- Hangs one telescope of a pair of loupes under a slotted arm, and sets the direction in which it looks.
- Datum: where the clamping screw's axis crosses the telescope's axis.
- Arm: underside 20.9 mm above, 4.6 thick, slot 4.2 × 28.4. Two ridges run along it, 2.95 before and behind the screw, 1.5 wide at the root, 0.55 high, with 45° flanks.
- The telescope points 4.7° from square to the arm, toward its partner on the right, seen from the front.
- Barrel: 24.8 mm across up to a shoulder 2.2 behind the datum, then 22.9. A groove, 1.3 wide and 0.8 deep, lies 5.9 behind. The barrel needs a little room to be aimed at the factory.
- M3 screw from above, its tip 14.7 above the datum.
- Slide at least 15 mm; 50 N forward pull on the barrel.
- Damp, disinfectant; 4,000 a year.

The angle must come back each time the telescope is clamped, so I mould it in. Two V grooves in the post's top lie 4.7° askew to the bore and seat on the arm's ridges by their flanks. The post stops 0.1 mm under the arm, so nothing else touches.

PBT-GF30 keeps that angle in damp air. The rear groove is lengthened to 14 mm by a skid, against cocking while the telescope slides. A key, 10.8 × 4.0 mm, guides in the slot and gives 17.6 mm of travel. It is 4.3 mm high, lower than the arm is thick, so the screw can clamp.

The bore is 0.2 mm larger than the barrel on both diameters, which leaves room to aim it and for the epoxy that takes the pull. An M2 hole, drilled and tapped low on the side, takes a catch screw that reaches into the barrel's groove.

A 4 mm hole, 7 mm deep, takes a melted-in brass insert, with its top 0.8 mm below the post's.

The part in OpenSCAD (millimetres):

```openscad
/* Left collar. */

$fn = 96;
ROUND_FN = 360;  // for the collar and its bores
eps = 0.01;

DRAFT = 0.5;  // on mouldings: the least draft
EDGE = 0.4;  // on mouldings: the radius of edges
TOE_IN = 4.7;
DROP = 23.2;  // telescope's axis under the middle of the arm's thickness
REACH = 47.5;  // telescope's front face ahead of the clamping screw
PLAY = 0.05;  // the recess over the insert stays this far inside the key's gap, at each of its two sides
FLANGE_AT = 11.1;
FLANGE_T = 0.8;
BARREL_AT = FLANGE_AT + FLANGE_T;
BARREL_D = 24.8;
BODY_L = 37.8;
NECK_D = 22.9;
COLLAR_D = 27.1;
COLLAR_FRONT = [-4.6, 1.6];
COLLAR_REAR = [6, 10];
COLLAR_PLAY = 0.2;
POST_W = 8.4;
POST_RIB_L = 11.2;
POST_RIB_W = 5;
KEY_L = 10.8;
KEY_W = 4;
KEY_H = 4.3;
KEY_WALL = 1;
// at the ends of the front V groove
NICK_L = 0.8;
NICK_W = 0.8;
NICK_DEPTH = 1.8;
// lengthens the rear V groove, so that a loosened telescope doesn't cock
SKID_L = 14;
SKID_W = 2.6;
SKID_T = 1.6;
INSERT_D = 4;
INSERT_SUNK = 0.8;
INSERT_HOLE_L = 7;
KEY_GAP = 5.2;  // lets the knurl and the hot tip pass, down to below the V grooves
GRUB_D = 2;
GRUB_Y = 5.9;
GRUB_DIP = 26;
GRUB_L = 2.5;
DOG_SUNK = 0.5;
SHOULDER_Y = BARREL_AT + BODY_L - REACH;
ARM_T = 4.6;
SLOT_R = 1.5;
VEE_Y = 2.95;
VEE_W = 1.5;
VEE_DEPTH = 0.7;
POST_GAP = 0.1;
POST_TOP = DROP - ARM_T / 2 - POST_GAP;

side = -1;
tapped = true;

// Extrudes a convex outline from z = 0 to h, narrowing by the taper;
// over lengthens it backwards, past z = 0.
module drafted(h, taper, over = 0) {
    hull() {
        translate([0, 0, h > 0 ? -over : -eps])
            linear_extrude(eps + over) children();
        translate([0, 0, h > 0 ? h - eps : h])
            linear_extrude(eps) offset(delta = -abs(h) * tan(taper)) children();
    }
}

// Two V ridges along x, under z = 0.
module vees(length, height) {
    top = VEE_W / 2;
    bottom = VEE_W / 2 - height;
    for (y = [-VEE_Y, VEE_Y])
        translate([-length / 2, y, 0])
            rotate([90, 0, 90])
                linear_extrude(length)
                    polygon([[-top, 0], [-bottom, -height], [bottom, -height], [top, 0]]);
}

// The collar from the side.
module collar_profile() {
    r = COLLAR_D / 2;
    top = POST_TOP + KEY_H;
    polygon([
        [COLLAR_FRONT[0], top], [COLLAR_FRONT[0], r], [COLLAR_FRONT[1], -r],
        [COLLAR_REAR[1], -r], [COLLAR_REAR[0], r], [COLLAR_REAR[0], top]
    ]);
}

// A rectangle with round corners.
module rounded(length, width, radius) {
    offset(r = radius) offset(delta = -radius)
        square([length, width], center = true);
}

// A slot, with its length over the round ends.
module slot(length, width) {
    hull()
        for (x = [-1, 1])
            translate([x * (length - width) / 2, 0]) circle(d = width);
}

// Places things on top of the post, toed in.
module at_key() {
    translate([0, 0, POST_TOP]) rotate([0, 0, side * TOE_IN]) children();
}

module post() {
    translate([0, 0, POST_TOP])
        drafted(-DROP / 2, -DRAFT) {
            union() {
                circle(d = POST_W);
                translate([-POST_W / 2, -POST_W]) square(POST_W);
            }
        }
}

module post_rib() {
    at_key() drafted(-DROP / 2, -DRAFT) slot(POST_RIB_L, POST_RIB_W);
}

module side_view() {
    translate([-COLLAR_D, 0, 0])
        rotate([90, 0, 90])
            linear_extrude(2 * COLLAR_D) collar_profile();
}

module ring() {
    hull()
        for (way = [1, -1])
            rotate([way * 90, 0, 0])
                cylinder(h = COLLAR_D, r1 = COLLAR_D / 2,
                         r2 = COLLAR_D / 2 - COLLAR_D * tan(DRAFT), $fn = ROUND_FN);
}

module skid() {
    at_key() translate([0, VEE_Y, 0])
        drafted(-SKID_T, -DRAFT) rounded(SKID_L, SKID_W, EDGE);
}

module grooves() {
    translate([0, 0, POST_TOP + POST_GAP])
        rotate([0, 0, side * TOE_IN])
            vees(COLLAR_D, VEE_DEPTH);
}

module nicks() {
    at_key()
        for (x = [-POST_W / 2, POST_W / 2])
            translate([x, -VEE_Y, 0])
                drafted(-NICK_DEPTH, DRAFT, eps)
                    square([2 * NICK_L, NICK_W], center = true);
}

module key() {
    at_key() difference() {
        drafted(KEY_H, DRAFT, eps) rounded(KEY_L, KEY_W, SLOT_R);
        drafted(KEY_H + eps, -DRAFT, 2 * eps)
            slot(KEY_L - 2 * KEY_WALL, KEY_W - 2 * KEY_WALL);
        drafted(KEY_H + eps, -DRAFT, 2 * eps)
            square([KEY_GAP, POST_W], center = true);
    }
}

module insert_hole() {
    at_key() {
        translate([0, 0, -INSERT_SUNK])
            cylinder(h = INSERT_SUNK + eps, r = KEY_GAP / 2 - PLAY);
        translate([0, 0, -INSERT_HOLE_L])
            cylinder(h = INSERT_HOLE_L + eps, d = INSERT_D);
    }
}

// Widens along z, away from the shoulder.
module bore(d) {
    r = (d + COLLAR_PLAY) / 2;
    cylinder(h = COLLAR_D, r1 = r, r2 = r + COLLAR_D * tan(DRAFT), $fn = ROUND_FN);
}

module bores() {
    translate([0, SHOULDER_Y, 0]) rotate([90, 0, 0]) bore(BARREL_D);
    translate([0, SHOULDER_Y - eps, 0]) rotate([-90, 0, 0]) bore(NECK_D);
}

module grub_hole() {
    translate([0, GRUB_Y, 0])
        rotate([0, -90 - GRUB_DIP, 0])
            translate([0, 0, NECK_D / 2 - DOG_SUNK])
                cylinder(h = GRUB_L + 1, d = GRUB_D);
}

module collar() {
    difference() {
        union() {
            intersection() {
                union() {
                    ring();
                    post();
                    post_rib();
                }
                side_view();
            }
            skid();
            key();
        }
        grooves();
        nicks();
        insert_hole();
        bores();
        if (tapped) grub_hole();
    }
}

collar();
```
